- An indexing plate has 24 notches, and a spring plunger drops into them. This part covers the unwanted ones and leaves a stop every 60 degrees.
- Plate: 176 mm across; notches 10 mm wide at the rim. A hub, 112 mm across, stands 2.2 mm out of its face, and a flat cover closes on the hub.
- Timing: a 4 mm dowel, carried by this part, enters a 4.2 mm hole in the plate at 70 mm radius, in line with one notch.
- Plunger: its wedge is 10 mm wide at the plate's rim and reaches in to 82 mm radius. It overlaps the space beside the plate by 3 mm and lifts to 90 mm radius.
- Load: the plunger rides on the rim with about 110 N while the plate is turned by hand.
- Changed by hand, with oily fingers.
- 600 a year, plus versions with other numbers of stops.

Several slot patterns are wanted from one outline, so the mask is laser cut from 2 mm DC01 sheet with no tooling, then blackened. Two millimetres leaves 0.2 mm under the cover, so the mask is trapped but not squeezed.

Its rim is 177 mm across. That stands 0.5 mm above the plate, so the plunger rides clear of covered notches, and 1.5 mm below the lifted tip. The six slots are 12 mm wide, 1 mm more than the wedge on each side, so the mask never sets the angle. They reach in to 80 mm radius, 2 mm past the tip.

The 112.3 mm bore centres on the hub with 0.15 mm all round. A 3.97 mm hole grips the dowel. That grip rests on 0.03 mm, and the laser holds only about 0.1 mm, so this hole is cut at 3.7 mm and reamed to size before blackening. Two 14 mm holes let fingers pull the mask off.

CAD program (build123d, mm):

```python
"""Mask."""

from build123d import *

MASTER_R = 88
NOTCH_FLANK = 7
MASK_SLOTS = 6
MASK_SLOT_W, MASK_T, MASK_PIN_R, FINGER_D = 12, 2, 70, 14
MASTER_HUB_R = 56
MASK_BORE_R, MASK_PIN_HOLE = MASTER_HUB_R + 0.15, 3.97
MASK_R = MASTER_R + 0.5  # proud, so that the plunger rides clear of covered notches
slots = MASK_SLOTS

with BuildPart() as mask:
    with BuildSketch():
        Circle(MASK_R)
        Circle(MASK_BORE_R, mode=Mode.SUBTRACT)
        with PolarLocations(MASTER_R, slots):
            RectangleRounded(2 * NOTCH_FLANK + 2, MASK_SLOT_W, 1, mode=Mode.SUBTRACT)
        with PolarLocations(MASK_PIN_R, 2, 90):
            Circle(FINGER_D / 2, mode=Mode.SUBTRACT)
        with Locations((MASK_PIN_R, 0)):
            Circle(MASK_PIN_HOLE / 2, mode=Mode.SUBTRACT)  # tight on the dowel
    extrude(amount=MASK_T)

result = mask.part
```
